Job: join two castors into one swinging axle, so that both stay on the floor. Heights are from the floor, widths from the middle.

- Pivot: a welded-in sleeve, 34.9 in diameter, at 74 high. The beam swings 3 degrees each way.
- It swings in a fork 48 wide whose floor is 43.5 high and reaches 30 each side. The beam itself must stop on that floor at the end of the swing.
- Castors: they hang from welded pads 90 x 90, centred 112 each side, with their tops at 109.5. Each carries up to 1.7 kN, and its wheel can swivel 24 further out.
- Above: a tray of electronics at 147, which the beam must never touch.

300 a year, indoors.

The castors mostly bend the beam in its own plane and twist it by 41 N m at most, so a single upright plate is enough: 15.9 mm S355, laser-cut, with a 35.2 hole that takes the sleeve for welding.

The worst section is just inside a pad, 64 from the middle, where the beam is about 26 deep. With the wheel swivelled outward the lever is 72 mm, and 1.7 kN gives about 70 MPa. Further out the moment falls, so the arm tapers to 12.5 at its end. Its underside there is straight at 109.5 and forms the seat for the pads.

Below the pivot the plate narrows to a land 56 wide. Its flat underside lies 29 below the axis, so after 3 degrees one edge comes down on the fork's floor as a stop. The top is at 136. With the swing, its shoulders 60 out rise about 3 mm, which still clears the tray.

The model, in OpenSCAD:

```openscad
// Castor beam, drawn lying flat: x is the width from the middle, y the height from the floor, z the plate's thickness.

$fn = 96;

PLATE = 9.53;
BAR = 15.88;
ROUND_BAR = 34.925;
CLEARANCE = 25;
BED = CLEARANCE + PLATE;
PIVOT_Z = 74;
BEAM_ROCK = 3;
SEAT_L = 60;
SEAT_FLOOR = 9;
CASTOR_H = 100;

LAND = SEAT_L / 2 - 2;
SEAT_FLOOR_Z = BED + SEAT_FLOOR;
WELD_BORE = ROUND_BAR + 0.275;
ARC_STEPS = 16;

function unit(v) = v / norm(v);

// The points of corner p, between its neighbours a and b, rounded to radius r.
function corner(a, p, b, r) =
    r == 0 ? [p] :
    let (
        u = unit(a - p),
        v = unit(b - p),
        half_angle = acos(u * v) / 2,
        centre = p + unit(u + v) * r / sin(half_angle),
        from = p + u * r / tan(half_angle) - centre,
        start = atan2(from[1], from[0]),
        turn = v[0] * u[1] - v[1] * u[0] > 0 ? 1 : -1,
        sweep = turn * (180 - 2 * half_angle)
    )
    [for (i = [0 : ARC_STEPS])
        let (angle = start + sweep * i / ARC_STEPS)
        centre + r * [cos(angle), sin(angle)]];

function xy(p) = [p[0], p[1]];

// points: (width from the middle, height from the floor, corner radius).
module bar_outline(points, pivot) {
    n = len(points);
    difference() {
        polygon([
            for (i = [0 : n - 1])
                each corner(
                    xy(points[(i + n - 1) % n]),
                    xy(points[i]),
                    xy(points[(i + 1) % n]),
                    points[i][2]
                )
        ]);
        translate([pivot, PIVOT_Z])
            circle(d = WELD_BORE);
    }
}

// The height of a point that lies so far beside the pivot, and meets that floor at the end of the swing.
function stop_z(reach, floor_z, swing) =
    PIVOT_Z + (floor_z - PIVOT_Z + reach * sin(swing)) / cos(swing);

castor = CASTOR_H + PLATE;
half = [
    [LAND, stop_z(LAND, SEAT_FLOOR_Z, BEAM_ROCK), 0],
    [64, castor, 6],
    [146, castor, 0],
    [146, 122, 5],
    [60, 136, 30]
];
other_half = [for (i = [len(half) - 1 : -1 : 0]) [-half[i][0], half[i][1], half[i][2]]];

linear_extrude(height = BAR)
    bar_outline(concat(half, other_half), 0);
```
